The rear body of a robotic mower covers the frame and holds two 6.2 kg battery packs in a drained well; 1,500 a year, hosed down. With x astern of the rear axle, y from the centre plane and z from the ground, it rests on the top of an open steel box at z 219 (flanges at x −94 to −70 and 70 to 94, ties across at y ±145) and frame flanges at z 300 (4.8 mm screws at x −390 and −190, y ±277; x −105 and 95, y ±271). Packs of 120 × 320 × 172 mm centre on x −46 and 78, over 28 mm connectors at (−15, −18) and (47, 18). At z 396 it takes M5 clamp screws at x −119.5 and 151.5, hood screws at (−180, ±50) and a lid with an 8 × 3 mm foam seal, hinged on 4 mm pins at x −146, z 405, whose magnets hold to two 4.8 mm screws at (150.5, ±100). It meets the front body at x −430, hood studs in 10 mm holes at (−380, ±237), side pods, a 22 mm key switch and two 16 mm rear sensors. Its skirts are notched round the deck's lift links, whose 37 mm upper eyes centre on x −225, z 263.

One PP moulding forms skirts, shoulders and well, so there is no seam between them to seal against hose water. Walls are 3 mm with 1.5° of draft. The mould opens vertically, and the side holes are drilled in a jig afterwards, which saves slides at this volume.

The well's floor rests on the box top, so the steel carries the packs. Ribs up to 30 mm high guide each pack onto its connector; those along the walls have sloped tops, and the two between the packs are flat. Four 8 mm holes drain the floor.

Round the well, a 6 mm upstand and a lower outer rib leave a groove 7.6 mm wide, which grips the 8 mm foam. Water that gets past the foam still meets the upstand.

Screws undone in service get M5 inserts in 12 mm bosses; the frame screws cut their own thread in 9 mm bosses. The hinge eyes are 4.2 mm wide and open astern through a 3.5 mm neck. A lid forced too far snaps its 4 mm pins out and breaks nothing.

CAD program (build123d, mm):

```python
"""Rear housing. The rear half of the skirts, the shoulders, and the battery box with its well.

The rear axle stands at x 340 here, so every x is 340 more than in the brief; y and z are the same.
"""

from math import cos, radians, sin, tan
from build123d import *

LEFT, RIGHT = SIDES = (-1, 1)
UP = (0, 0, 1)
CUT = Mode.SUBTRACT
WALL = 3
DRAFT = 1.5
EDGE_R = 6
BIG_BOSS = (9, 3.8)
INSERT_BOSS = (12, 6)
SENSOR_PLAY = 0.5  # round a threaded barrel
FLANGE_Y = 286
RAIL_Z = (236, 300)
BOX_Z = (91, 219)
SKIRT_Y, SKIRT_Z, LEDGE_Z = 292, 256, 316
BODY_Y = 270
BODY_Z = 355
SEAM_X = -90
BAY_Y, BAY_Z, BAY_END_X = 208, 396, 525  # battery box
WELL_X, WELL_Y, WELL_R = (228, 484), 176, 32
SEAL_PLAN, SEAL_R = [(203.5, 138), (246, 191), (508.5, 191)], 20  # middle of the lid's gasket
SEAL_W = 8
SEAL_T = 3
SEAL_GRIP = 0.2
UPSTAND_H = 6
TAIL_X = 538
SHOULDER = [(45, 268, 360), (183, 172, 400), (225, 222, 398)]
BODY_SCREWS = {"front": [(-285, 277), (-130, 277)], "rear": [(-50, 277), (150, 277), (235, 271), (435, 271)]}
HOOD_STUDS = {"front": [(-400, 130), (-200, 237)], "rear": [(-40, 237)]}  # ball studs in rubber grommets
HOOD_SCREW = (160, 50)
HOOD_SEAT_Z = BAY_Z - 0.5
STUD_HOLE = 10
BLOCK_X = (-170, -10)
LID_AXIS = (194, 405)
LID_EAR_Y = 166
LID_EYE = 4.2
MAGNET_AT = (490.5, 100)
LID_MOUTH_X, LID_MOUTH_D = 3.9, 6.5  # opens each hinge eye astern, so that a lid forced past its stop snaps out whole
SONAR_D = 16
KEY_D = 22
PIVOT_X = (-215, 115)
SOCKET_FLAT = 0.6
PACK_SIZE, PACK_X, PACK_SOCKET, PACK_PLAY = (120, 320, 172), (294, 418), (31, -18), 0.8
PACK_PLUG_D = 28
WELL_DRAINS = [(x, s * 165) for x in (278, 445) for s in SIDES]


def outline(points, on=Plane.XY, r=0):
    """A closed polygon on a plane. Its corners are rounded by r, or by a point's third value."""
    if sum(p[0] * q[1] - p[1] * q[0] for p, q in zip(points, points[1:] + points[:1])) < 0:
        points = points[::-1]
    with BuildSketch() as sketch:
        with BuildLine():
            Polyline(*[p[:2] for p in points], close=True)
        make_face()
        for radius in {p[2] if len(p) > 2 else r for p in points} - {0}:
            corners = [Vector(p[:2]) for p in points if (p[2] if len(p) > 2 else r) == radius]
            fillet([v for v in sketch.vertices() if any((Vector(v) - c).length < 1e-6 for c in corners)], radius)
    return on * sketch.face()


def slab(points, low, high, on=Plane.XY, r=0, taper=0):
    """A polygon extruded from low to high along its plane's normal; taper narrows it on the way."""
    base = on.offset(low)
    if high < low:
        base, points = Plane(base.origin, base.x_dir, -base.z_dir), [side_of(p, LEFT) for p in points]
    with BuildPart() as part:
        extrude(outline(points, base, r), amount=abs(high - low), taper=taper)
    return part.part


def across(points, y0, y1, r=0):
    """A side view, in x and z, extruded from y0 to y1."""
    return slab(points, -y0, -y1, Plane.XZ, r)


def oblong(x0, x1, y0, y1):
    return [(x0, y0), (x1, y0), (x1, y1), (x0, y1)]


def both(half):
    """A whole outline from its right half, which runs from the nose to the tail."""
    return [(p[0], -p[1], *p[2:]) for p in half] + half[::-1]


def turned(profile, r=0):
    """A profile of radius and height, revolved about z."""
    with BuildPart() as part:
        revolve(outline(profile, Plane.XZ, r), Axis.Z)
    return part.part


def rod(d, z0, z1, bore=0):
    return turned(oblong(bore / 2, d / 2, z0, z1))


def peg(d, tip, root, bore=0, draft=0.55):
    """A moulded post or core pin, d across at its tip and wider toward its root."""
    lean = abs(root - tip) * tan(radians(draft))
    return turned([(bore / 2, tip), (d / 2, tip), (d / 2 + lean, root), (max(bore / 2 - lean, 0), root)])


def boss(size, tip, root):
    return peg(size[0], tip, root, size[1])


def walls(plan, z, lean=DRAFT):
    """The planes that stand on a convex outline at height z and lean inward."""
    middle = sum((Vector(p[:2]) for p in plan), Vector()) / len(plan)
    return [wall(p, q, z, lean, middle) for p, q in zip(plan, plan[1:] + plan[:1])]


def wall(p, q, z, lean=DRAFT, inside=(0, 0)):
    """A plane through the line p to q at height z, leaning toward the inside; its x runs from p to q."""
    way = (Vector(q[:2]) - Vector(p[:2])).normalized()
    out = way.cross(Vector(UP))
    out *= 1 if out.dot(Vector(p[:2]) - Vector(inside)) > 0 else -1
    return Plane((*p[:2], z), way, out * cos(radians(lean)) + Vector(UP) * sin(radians(lean)))


def roof(a, b, c):
    normal = (Vector(b) - Vector(a)).cross(Vector(c) - Vector(a))
    return Plane(a, z_dir=normal if normal.Z > 0 else -normal)


def slope(p, q):
    """A roof through two points of the side view."""
    return roof((p[0], 0, p[1]), (q[0], 0, q[1]), (p[0], 1, p[1]))


def level(z):
    return Plane.XY.offset(z)


def faceted(planes, inset=0, r=EDGE_R, floor=100):
    """The block behind all planes with its edges rounded by r; with an inset, the room inside a wall of that thickness."""
    block = Solid.make_box(2000, 2000, 1000, Plane((-1000, -1000, floor)))
    for plane in planes:
        block = block.split(plane.offset(-r), Keep.BOTTOM)
    return block.offset_3d(None, r - inset, kind=Kind.ARC)


def side_of(point, side):
    return (point[0], side * point[1], *point[2:])


def at(point, way=UP, x=None):
    """A place whose z points the given way."""
    return Plane(origin=point, x_dir=x, z_dir=way).location


def drill(places, d, depth=20, clear=1):
    """Holes into the active part, down the z of each place."""
    with Locations(*places):
        add(rod(d, -depth, clear), mode=CUT)


def keyed(d, z0, z1):
    """A round with one flat, as a socket's barrel and its hole have."""
    return rod(d, z0, z1) - slab(oblong(d / 2 - SOCKET_FLAT, d, -d, d), z0, z1)


def grown(plan, by):
    """A convex outline with each side moved outward."""
    planes = [plane.offset(by) for plane in walls(plan, 0, 0)]
    return [tuple(a.intersect(b).intersect(level(0)))[:2] for a, b in zip(planes[-1:] + planes, planes)]


def seal_band(inner, outer, tip, root, draft=0):
    """A band between two offsets of the lid's sealing line; with draft, it is wider toward its root."""
    outside, inside = (slab(grown(both(SEAL_PLAN), by), tip, root, r=SEAL_R + by, taper=lean) for by, lean in ((outer, -draft), (inner, draft)))
    return outside - inside


def within(outer, inner):
    """Every inner place, taken from each outer one."""
    return [a * b for a in outer for b in inner]


SIDE_WALL = {s: wall((0, s * BODY_Y), (1, s * BODY_Y), LEDGE_Z) for s in SIDES}
TAIL_WALL = wall((TAIL_X, -1), (TAIL_X, 1), 290)
BAY_WALL = wall((BAY_END_X, -1), (BAY_END_X, 1), LEDGE_Z)


def on_wall(plane, along, z):
    """A place on a leaning wall, so far along it and at height z; its x runs along the wall."""
    rise = plane.y_dir * ((z - plane.origin.Z) / plane.y_dir.Z)
    return at(plane.origin + plane.x_dir * along + rise, plane.z_dir, plane.x_dir)


REAR_SONARS = [on_wall(TAIL_WALL, 1 + s * 175, 290) for s in SIDES]
KEY = on_wall(BAY_WALL, 1, 356)
BLOCKS = {s: on_wall(SIDE_WALL[s], sum(BLOCK_X) / 2, 335) for s in SIDES}
BLOCK_SCREWS = [(-60, 0), (25, 0)]
BLOCK_SONAR_X = 54
PACKS = [Pos(x, 0, BOX_Z[1] + WALL) * Rot(0, 0, 180 * k) for k, x in enumerate(PACK_X)]
BATTERY_PLUGS = [pack * Pos(*PACK_SOCKET) for pack in PACKS]
CLAMP_SCREW_X = (220.5, 491.5)
HOOD_SEATS = [Pos(*side_of(HOOD_SCREW, s), HOOD_SEAT_Z) for s in SIDES]
HOUSING_INSERTS = [Pos(x, 0, BAY_Z) for x in CLAMP_SCREW_X] + HOOD_SEATS
STRIKERS = [Pos(*side_of(MAGNET_AT, s), BAY_Z) for s in SIDES]


def link_notch(x):
    """The skirt's edge round a link's upper eye."""
    return [(x - 19, 282, 3), (x - 18, 294, 4), (x + 24, 294, 4), (x + 26, SKIRT_Z, 4)]


LID_PINS = [at((LID_AXIS[0], s * (LID_EAR_Y + 6), LID_AXIS[1]), (0, s, 0)) for s in SIDES]
LID_MOUTHS = within([Pos(LID_MOUTH_X, 0)], LID_PINS)
REAR_HOUSING_HOLES = [(REAR_SONARS, SONAR_D + SENSOR_PLAY), ([BLOCKS[s] * Pos(BLOCK_SCREWS[1]) for s in SIDES], 5.5),
                      ([BLOCKS[s] * Pos(BLOCK_SONAR_X, 0) for s in SIDES], 10), ([KEY], KEY_D + SENSOR_PLAY)]


def rear_form(inset):
    shoulders = [roof(*[side_of(p, s) for p in SHOULDER]) for s in SIDES]
    with BuildPart() as form:
        add(faceted([*walls(both([(-200, SKIRT_Y), (176, SKIRT_Y)]), SKIRT_Z), level(LEDGE_Z)], inset))
        add(faceted([*walls(both([(100, 282), (455, 282)]), LEDGE_Z), level(LEDGE_Z)], inset))
        add(faceted([*walls(both([(163, 345), (193, 345)]), 290), level(LEDGE_Z - 4)], inset))
        flanks = walls(both([(-190, BODY_Y), (48, BODY_Y), (262, BAY_Y - 6)]), LEDGE_Z)
        add(faceted([*flanks, level(BODY_Z)], inset))
        add(faceted([*walls(both([(-100, BODY_Y - 0.5), (48, BODY_Y - 0.5), (262, BAY_Y - 6.5)]), LEDGE_Z), *shoulders, level(BAY_Z - 0.5),
                     slope((5, BODY_Z), (45, 420))], inset))
        add(faceted([*walls(both([(176, BAY_Y - 25), (215, BAY_Y), (500, BAY_Y), (518, BAY_Y - 7), (BAY_END_X, BAY_Y - 25)]), LEDGE_Z), level(BAY_Z)], inset,
                    8))
        add(faceted([*walls(both([(466, 234), (522, 234), (TAIL_X, 214)]), 290), level(335), slope((519, 335), (TAIL_X, 316))], inset))
        add(slab(oblong(WELL_X[0] - inset, WELL_X[1] + inset, -WELL_Y - inset, WELL_Y + inset), BAY_Z + 5, BOX_Z[1] + WALL - inset, r=WELL_R + inset,
                 taper=DRAFT), mode=CUT)
    return form.part


def pack_ribs():
    """They lead the packs onto their plugs, and keep them from sliding."""
    floor, (length, width, _) = BOX_Z[1] + WALL, PACK_SIZE
    shrink = (BAY_Z + 5 - floor) * tan(radians(DRAFT))
    ends = [(PACK_X[k] + s * length / 2, y, 90 - 90 * s, abs(WELL_X[k] - PACK_X[k]) - length / 2) for k, s in enumerate(SIDES) for y in (-100, 100)]
    sides = [(x, s * width / 2, 90 * s, WELL_Y - width / 2) for x in PACK_X for s in SIDES]
    ribs = [Pos(x, y, floor) * Rot(0, 0, turn) * slab(oblong(PACK_PLAY, gap - shrink + 2, -1.2, 1.2), -1, 30, taper=0.6).split(slope((0, 15), (8, 29)),
        Keep.BOTTOM) for x, y, turn, gap in ends + sides]
    return ribs + [Pos(sum(PACK_X) / 2, y, floor) * slab(oblong(-1.2, 1.2, -20, 20), -1, 30, taper=1) for y in (-100, 100)]


drilled = True

with BuildPart() as room:
    add(rear_form(WALL))
    with Locations(*[side_of(p, s) for p in BODY_SCREWS["rear"] for s in SIDES]):
        add(boss(BIG_BOSS, RAIL_Z[1], LEDGE_Z), mode=CUT)
    for places, size in ((STRIKERS, BIG_BOSS), (HOUSING_INSERTS, INSERT_BOSS)):
        with Locations(*places):
            add(peg(size[0], -16, 0), mode=CUT)
with BuildPart() as below:
    edge = [(SEAM_X, 420), (SEAM_X + 2, SKIRT_Z), (45, SKIRT_Z, 20), *link_notch(PIVOT_X[1]), (160, SKIRT_Z), (162, 278), (197, 278), (200, 308),
            (457, 308), (462, 246), (600, 246)]
    add(across([(-300, 0), (-300, 420), *edge, (600, 0)], -450, 450))
    add(slab(oblong(WELL_X[0] - 8, WELL_X[1] + 8, -WELL_Y - 8, WELL_Y + 8), 200, 320), mode=CUT)
    with Locations(*[side_of(p, s) for p in BODY_SCREWS["rear"] for s in SIDES]):
        add(rod(12, RAIL_Z[1], LEDGE_Z), mode=CUT)
with BuildPart() as part:
    add(rear_form(0))
    add(below.part, mode=CUT)
    add(room.part, mode=CUT)
    add(slab(oblong(180, 205, -FLANGE_Y - 2, FLANGE_Y + 2), 270, RAIL_Z[1] + 4, taper=DRAFT), mode=CUT)
    add(slab(both([(-200, 178, 0), (66, 178), (100, 100), (140, 100)]), 345, 420, r=12, taper=-1), mode=CUT)
    x, z = LID_AXIS
    for s in SIDES:  # hinge lugs
        add(across([(x - 7, BAY_Z - 1), (x + 7, BAY_Z - 1), (x + 5.5, z + 5.5, 5), (x - 5.5, z + 5.5, 5)], s * LID_EAR_Y, s * (LID_EAR_Y + 8))
            & slab(oblong(x - 9, x + 9, s * (LID_EAR_Y + 1), s * (LID_EAR_Y + 5.5)), BAY_Z - 1, z + 7, taper=1))
    for way, high in ((-1, UPSTAND_H), (1, SEAL_T / 2)):  # an upstand round the well, and a low rib; the gasket is pressed in between
        add(seal_band(*sorted(way * (SEAL_W / 2 - SEAL_GRIP + t) for t in (0, 1.6)), BAY_Z + high, BAY_Z - 1, 1))
    drill([Pos(*side_of(p, s), BODY_Z) for p in HOOD_STUDS["rear"] for s in SIDES], STUD_HOLE, 5)
    with Locations(*STRIKERS):
        add(peg(BIG_BOSS[1] - 0.2, -17, 1), mode=CUT)
    drill(HOUSING_INSERTS, INSERT_BOSS[1], 17)
    add(pack_ribs())
    with Locations(*BATTERY_PLUGS):
        add(keyed(PACK_PLUG_D + 0.2, -WALL - 1, 1), mode=CUT)
    drill([Pos(*p, BOX_Z[1] + WALL) for p in WELL_DRAINS], 8, WALL + 1)
    if drilled:
        drill(LID_PINS, LID_EYE, 6)
        drill(LID_MOUTHS, LID_MOUTH_D, 6)
        for places, d in REAR_HOUSING_HOLES:
            drill(places, d, WALL + 1)

result = part.part
```
